A hand-driven worm turns a rotary table 3° for each turn through this wheel, which is centred on the table's 286.08 mm register, 10 mm high, and seats against the flat face above it, 286 to 358 mm across, which has six M10 holes tapped 22 mm deep on a 322 mm circle. The steel worm is single-start and right-handed, of module 3, 58 mm pitch and 64 mm tip diameter; its axis passes 212.2 mm from the table's axis and 11 mm below the seating face. The wheel must pass down through a 384 mm opening and has 27 mm of height below the seating face, carries up to 540 N m if the handle is forced, runs slowly in grease, and is needed 30 times a year.

Three degrees a turn with a single-start worm means 120 teeth. Tin bronze runs well against a hard steel worm at hand speed. 540 N m is 3 kN at the 180 mm pitch radius; on one tooth 22 mm wide and about 7 mm thick at the root, loaded at its tip, that makes some 110 MPa.

The rim is throated to a 26 mm radius, so it wraps round the worm and the teeth touch along lines, not points. The 22 mm width puts its middle level with the worm's axis. At 375 mm over the tips it clears the opening by about 4 mm all round.

The ring is turned and bored to 286 mm for a press fit, then throat and teeth are milled on five axes, a slow job that needs no special hob. The bore's upper edge has a 1 mm chamfer: a sharp edge would ride on the radius, some 0.4 to 0.8 mm, that a turning tool leaves in the corner between the table's register and its seating face, and the wheel might not seat. Six M10 screws on a 322 mm circle hold it up; their heads are sunk 11 mm from below and keep about 9 mm of bronze to the tooth roots.

The model, in CadQuery:

```python
"""Worm wheel, the way up it hangs under the table: z runs up the table's axis, with the worm's axis at z = 21 and the seating face at z = 32."""

import math

import cadquery as cq

CLEAR = {6: (6.6, 11), 8: (9, 15), 10: (11, 18)}  # hole and counterbore for a cap screw


def worm_drive(module, teeth, d, shift=0):
    """A single-start, right-handed worm of pitch diameter d and its wheel; normal module, 20 degrees."""
    helix = math.asin(module / (d + 2 * shift * module))
    radius = module * teeth / 2 / math.cos(helix)
    return dict(module=module, teeth=teeth, d=d, radius=radius, lead=math.pi * module / math.cos(helix),
                distance=radius + shift * module + d / 2, worm_tip=d + 2 * module,
                wheel_tip=2 * (radius + (1.5 + shift) * module), throat=d / 2 - module)


REGISTER_D = 286
BORE_CHAMFER = 1  # at the bore's upper edge, to clear the radius in the table's corner
DRIVE, WHEEL_W, BACKLASH = worm_drive(3, 120, 58, shift=1), 22, 0.12  # three degrees a turn
WORM_Z = 21
WHEEL_SCREWS_D = 322
SINKS = {"wheel": 11}  # depth of the screws' heads


def worm_wheel(middle, module, teeth, d, radius, lead, distance, worm_tip, wheel_tip, throat):
    """A throated wheel. Each plane across its axis cuts the worm in a rack, and the gap in that plane is what this rack rolls out."""
    slope, rise = math.tan(math.radians(20)), lead / 2 / math.pi

    def flank(reach, height, side):
        r = math.hypot(reach, height)
        along = side * (lead / 4 + BACKLASH / 2 - (r - d / 2) * slope) + rise * math.atan2(height, reach)
        contact = (reach + radius - distance) / (side * slope * reach / r + rise * height / r ** 2)
        turn = (along - contact) / radius
        x, y = distance - reach, contact
        return (x * math.cos(turn) - y * math.sin(turn), x * math.sin(turn) + y * math.cos(turn))

    sections = []
    for height in [k * (WHEEL_W + 1) / 4 for k in range(-2, 3)]:
        root = math.sqrt((worm_tip / 2 + module / 4) ** 2 - height ** 2)
        tip = max(math.sqrt(throat ** 2 - height ** 2), distance - wheel_tip / 2) - 0.3
        left, right = [[flank(root + (tip - root) * k / 4, height, side) for k in range(5)] for side in (-1, 1)]
        section = (
            cq.Workplane("XY", origin=(0, 0, middle + height))
            .spline(left)
            .lineTo(*right[-1])
            .spline(right[-2::-1], includeCurrent=True)
            .close()
        )
        sections.append(section.val())
    gap = cq.Solid.makeLoft(sections)
    gaps = (
        cq.Workplane("XY")
        .polarArray(0, 180 / teeth, 360, teeth)
        .eachpoint(lambda place: gap.moved(place))
    )

    bore, rim = REGISTER_D / 2, wheel_tip / 2
    half_throat = math.sqrt(throat ** 2 - (distance - rim) ** 2)
    blank = (
        cq.Workplane("XZ")
        .moveTo(bore, middle - WHEEL_W / 2)
        .lineTo(rim, middle - WHEEL_W / 2)
        .lineTo(rim, middle - half_throat)
        .threePointArc((distance - throat, middle), (rim, middle + half_throat))
        .lineTo(rim, middle + WHEEL_W / 2)
        .lineTo(bore + BORE_CHAMFER, middle + WHEEL_W / 2)
        .lineTo(bore, middle + WHEEL_W / 2 - BORE_CHAMFER)
        .close()
        .revolve(360, (0, 0), (0, 1))
        .faces("<Z")
        .workplane(origin=(0, 0, 0))
        .polarArray(WHEEL_SCREWS_D / 2, 0, 360, 6)
        .cboreHole(CLEAR[10][0], CLEAR[10][1], SINKS["wheel"])
    )
    return blank.cut(gaps)


result = worm_wheel(WORM_Z, **DRIVE)
```
